Along the outside of a robot's upper arm runs a cable bundle, 19 mm thick, that needs protection from knocks and chips between its two clamps. The cover comes off for inspection, which must not mean undoing the clamps.

The bundle lies on a flat machined rail, 84 mm wide and 430 long. Take the rail's middle as datum. The clamps sit on the centre line at ±195 mm along it and are 12 mm wide. Between them the bundle's far side is about 22 mm off the rail. M5 threads are ready at ±130 mm along and ±33 mm across.

The arm swings at up to 175°/s. There are no loads beyond an occasional bump from a workpiece or a hand. Oil mist and coolant drips are normal. Quantity: 1,500 a year.

A hat section suits a straight bundle on a flat rail: a channel over the cables and a brim on each side for the screws. It lifts straight off, and the clamps stay closed.

The channel is 44 mm wide and 28 deep inside, so about 6 mm stays free above the bundle. The brims bring the width to 80 mm, just inside the rail. At 310 mm long, the cover ends 40 mm short of each clamp's centre, which leaves the cables room to settle and a tool room to reach the clamps.

I use 1.5 mm DC01 sheet, laser-cut and given four bends at an inner radius of 1.5 mm, the brims first. The bent sides stiffen the thin sheet against bumps, and steel dents where a plastic channel might crack. Four 5.5 mm holes match the threads and leave flat brim under the screw heads. Powder coating protects the sheet from coolant.

CAD program (build123d, mm):

```python
"""Arm cover. The origin lies on the arm's shoulder axis: x runs across the rail and z along it. The rail faces -y, and its middle is at (0, -228, 400)."""

import math
from collections import namedtuple
from build123d import *

Screws = namedtuple("Screws", "points size length grip")  # grip: from the joint face to the head


def grid(us, vs):
    return tuple((u, v) for u in us for v in vs)


CLEARANCE = {3: 3.4, 4: 4.5, 5: 5.5, 6: 6.6, 8: 9, 10: 11, 12: 13.5, 14: 15.5, 16: 17.5}
ARM_RAIL_Y = -228
ARM_COVER_Z, ARM_COVER_WIDTH, ARM_COVER_HEIGHT, ARM_COVER_BRIM, ARM_COVER_THICK = (245, 555), 44, 28, 80, 1.5
ARM_COVER_SCREWS = Screws(grid((-33, 33), (270, 530)), 5, 12, ARM_COVER_THICK)
WAYS = {"+X": (1, 0, 0), "-X": (-1, 0, 0), "+Y": (0, 1, 0), "-Y": (0, -1, 0), "+Z": (0, 0, 1), "-Z": (0, 0, -1)}
ACROSS = {"X": ("+Y", "+Z"), "Y": ("+X", "+Z"), "Z": ("+X", "+Y")}


class Side(namedtuple("Side", "way level centre", defaults=[(0, 0)])):
    """A face square to an axis that looks along way; points on it are given in the other two axes, from its centre."""

    @property
    def out(self):
        return Vector(WAYS[self.way])

    def point(self, u=0, v=0, above=0):
        across, up = (Vector(WAYS[w]) for w in ACROSS[self.way[1]])
        return Vector(WAYS["+" + self.way[1]]) * self.level + across * (self.centre[0] + u) + up * (self.centre[1] + v) + self.out * above

    def plane(self, u=0, v=0, above=0):
        return Plane(self.point(u, v, above), x_dir=WAYS[ACROSS[self.way[1]][0]], z_dir=self.out)

    def place(self, u=0, v=0, above=0):
        return Location(self.plane(u, v, above))

    def raised(self, height):
        return self._replace(level=self.level + (height if self.way[0] == "+" else -height))

    def flipped(self):
        return self._replace(way=("-" if self.way[0] == "+" else "+") + self.way[1])


def corner_arcs(outline):
    """Start, middle and end of each rounded corner."""
    points = [Vector(u, v) for u, v, _ in outline]
    arcs = []
    for k, (corner, (_, _, radius)) in enumerate(zip(points, outline)):
        back, on = (points[k - 1] - corner).normalized(), (points[(k + 1) % len(points)] - corner).normalized()
        half = math.radians(back.get_angle(on)) / 2
        middle = corner + (back + on).normalized() * radius * (1 / math.sin(half) - 1) if radius else corner
        arcs.append([(p.X, p.Y) for p in (corner + back * radius / math.tan(half), middle, corner + on * radius / math.tan(half))])
    return arcs


def wire_on(side, outline):
    arcs = [[side.point(*p) for p in arc] for arc in corner_arcs(outline)]
    edges = []
    for arc, following, (_, _, radius) in zip(arcs, arcs[1:] + arcs[:1], outline):
        if radius:
            edges.append(Edge.make_three_point_arc(*arc))
        edges.append(Edge.make_line(arc[2], following[0]))
    return Wire(edges)


def prism(side, outline, height):
    return Solid.extrude(Face(wire_on(side, outline)), side.out * height)


ARM_RAIL_FACE = Side("-Y", ARM_RAIL_Y)
Strip = namedtuple("Strip", "side path thickness radius length")  # path: the corners of one face; the metal lies to its left


def bent(strip):
    """A strip of one thickness with round square bends, standing on its side."""
    points = [Vector(*p) for p in strip.path]
    ways = [(b - a).normalized() for a, b in zip(points, points[1:])]
    near, far = [], []
    for point, come, go in zip(points, [ways[0], *ways], [*ways, ways[-1]]):
        bend = round(come.cross(go).Z)
        across = point + Vector(-come.Y - go.Y, come.X + go.X) * strip.thickness / (1 + come.dot(go))
        near.append((point.X, point.Y, abs(bend) * strip.radius + (bend > 0) * strip.thickness))
        far.append((across.X, across.Y, abs(bend) * strip.radius + (bend < 0) * strip.thickness))
    return prism(strip.side, near + far[::-1], strip.length)


def pierce(side, points, diameter, depth):
    with Locations(*[side.place(*point) for point in points]):
        Hole(diameter / 2, depth)


HAT = ((ARM_COVER_BRIM / 2, ARM_RAIL_Y), (ARM_COVER_WIDTH / 2, ARM_RAIL_Y), (ARM_COVER_WIDTH / 2, ARM_RAIL_Y - ARM_COVER_HEIGHT))
ARM_COVER = Strip(Side("+Z", ARM_COVER_Z[0]), (*HAT, *((-x, y) for x, y in HAT[::-1])), ARM_COVER_THICK, ARM_COVER_THICK, ARM_COVER_Z[1] - ARM_COVER_Z[0])


def up(z):
    return Pos(0, 0, z)


with BuildPart() as cover:
    add(bent(ARM_COVER))
    pierce(ARM_RAIL_FACE, ARM_COVER_SCREWS.points, CLEARANCE[5], ARM_COVER_THICK + 1)

result = cover.part
```
